- Joins a robot's shoulder joint to its elbow joint in a straight line and hides the cables between them.
- The joints' shoulders, 114 mm across, face each other 278 mm apart.
- From each shoulder a spigot Ø99.94 × 12 mm, bored Ø86, points into this part.
- A 3 mm pin stands 3 mm out of each spigot's end, 46.5 mm off the axis; both pins lie on the same side.
- Each spigot has twenty radial M4 threads, 6.65 mm from its shoulder, the first 9° from the pin.
- A 1.5 mm O-ring lies round each spigot's foot. A rubber band 8.3 mm wide, Ø106.2 free, must cover the screws.
- Load: up to 204 N m in bending.
- Splashes and knocks; 500 a year.

The part is a hollow tube with two accurate ends. I cast it in A356 round a sand core, because the room inside widens to about 93 mm behind 86 mm mouths and a solid core couldn't be drawn out. At 500 a year a sand pattern is also cheap enough.

The outside narrows from 114 mm to 88.6 at the waist, with a 4.5 mm wall. There 204 N m gives 204,000 / 23,800 = 9 MPa, so stiffness and a sound pour set the wall, not strength.

Both ends are turned: a Ø100 js7 bore 12.5 mm deep, a 2.1 mm chamfer for the O-ring and a groove for the band. The countersinks lie 6.75 mm from the end, 0.1 mm farther than the threads, so the screws pull the arm onto the shoulder as they clamp it. An 8 mm ledge behind each bore takes the pin.

The model, in FreeCAD:

```python
"""Upper arm."""

import FreeCAD as App
import Part
from FreeCAD import Vector

UPPER_ARM = 408  # from the shoulder joint's axis to the elbow joint's
GAP = 0.5  # between faces that must not touch
CLEARANCE = {2: 2.4, 2.5: 2.9, 3: 3.4, 4: 4.5, 5: 5.5, 8: 9}


class LARGE_COUPLING:
    r, rim, band = 57, 2.5, 8.5
    groove_r, spigot_r, bore_r, length = 54.2, 50, 43, 12
    screw, screws, head = 4, 20, 8  # DIN 7991


DOWEL = 3
DOWEL_PROUD = 3
SUNK = 0.1  # how far a countersunk head lies under the surface
CORD_CHAMFER = 2.1


class LARGE:
    shoulder_x = 65  # the branch


ARM_FLANK = ((44.3, 0), (44.8, 45), (47, 85), (51, 111), (55.4, 128))  # (r, distance from the middle)
LINK_WALL = 4.5
LINK_LEDGE = 8


def evenly(count, start=0.5):
    """Angles round a circle, the first so many steps off the x axis."""
    return [(k + start) * 360 / count for k in range(count)]


def section_points(profile):
    return [Vector(r, 0, z) for r, z in profile]


def annulus(r0, r1, z0, z1):
    return [(r0, z0), (r1, z0), (r1, z1), (r0, z1)]


def turned(profile):
    wire = Part.makePolygon(section_points(profile + profile[:1]))
    return Part.Face(wire).revolve(Vector(0, 0, 0), Vector(0, 0, 1), 360)


def placed(shape, placement):
    copy = shape.copy()
    copy.Placement = placement
    return copy


def seam(c):
    return c.rim + c.band


def radial_screws(c):
    """In a coupling's frame the shoulder is z = 0 and the spigot points up."""
    out = App.Placement(Vector(c.groove_r, 0, c.rim + c.band / 2), App.Rotation(Vector(0, 1, 0), 90))
    return [App.Placement(Vector(0, 0, 0), App.Rotation(Vector(0, 0, 1), a)) * out for a in evenly(c.screws)]


def skirt_holes(c, frame):
    r, sink = CLEARANCE[c.screw] / 2, c.head + 2 * SUNK
    floor = -(c.groove_r - c.spigot_r + 0.5)
    screw = turned([(0, floor), (r, floor), (r, r - sink / 2), (sink / 2 + SUNK, SUNK), (0, SUNK)])
    dowel = Part.makeCylinder((DOWEL + 0.1) / 2, DOWEL_PROUD)
    on_spigot = App.Placement(Vector((c.spigot_r + c.bore_r) / 2, 0, c.length + GAP), App.Rotation())
    return [placed(screw, frame * place) for place in radial_screws(c)] + [placed(dowel, frame * on_spigot)]


def socket_cuts(c):
    """What is machined from a link's end: the bore for the spigot, and the band's groove."""
    bore = [(0, 0), (c.spigot_r + CORD_CHAMFER, 0), (c.spigot_r, CORD_CHAMFER), (c.spigot_r, c.length + GAP), (0, c.length + GAP)]
    return turned(bore), turned(annulus(c.groove_r, c.r + 2, c.rim, seam(c)))


def arm_length():
    return UPPER_ARM - 2 * LARGE.shoulder_x


def arm_ends():
    return [
        App.Placement(Vector(0, 0, -arm_length() / 2), App.Rotation()),
        App.Placement(Vector(0, 0, arm_length() / 2), App.Rotation(Vector(1, 0, 0), 180)),
    ]


def arm_body(rows, ends):
    """A waisted body: a spline through the rows to both sides of the middle, then straight through the ends."""
    flank = Part.BSplineCurve()
    flank.interpolate(section_points([(r, -z) for r, z in rows[:0:-1]] + list(rows)))
    outline = [rows[-1], *ends, (0, ends[-1][1]), (0, -ends[-1][1]), *[(r, -z) for r, z in ends[::-1]], (rows[-1][0], -rows[-1][1])]
    wire = Part.Wire([flank.toShape()] + Part.makePolygon(section_points(outline)).Edges)
    return Part.Face(wire).revolve(Vector(0, 0, 0), Vector(0, 0, 1), 360)


def arm_room(reach):
    c = LARGE_COUPLING
    ledge = arm_length() / 2 - c.length - GAP - LINK_LEDGE
    return arm_body([(r - LINK_WALL, z) for r, z in ARM_FLANK[:-1]], [(c.bore_r, ledge), (c.bore_r, reach)])


def arm_holes():
    return [hole for end in arm_ends() for hole in skirt_holes(LARGE_COUPLING, end)]


half = arm_length() / 2
part = arm_body(ARM_FLANK, [(LARGE_COUPLING.r, half)])
part = part.cut(arm_room(half))
for end in arm_ends():
    for cutter in socket_cuts(LARGE_COUPLING):
        part = part.cut(placed(cutter, end))
part = part.cut(arm_holes())

result = part
Part.show(result)
```
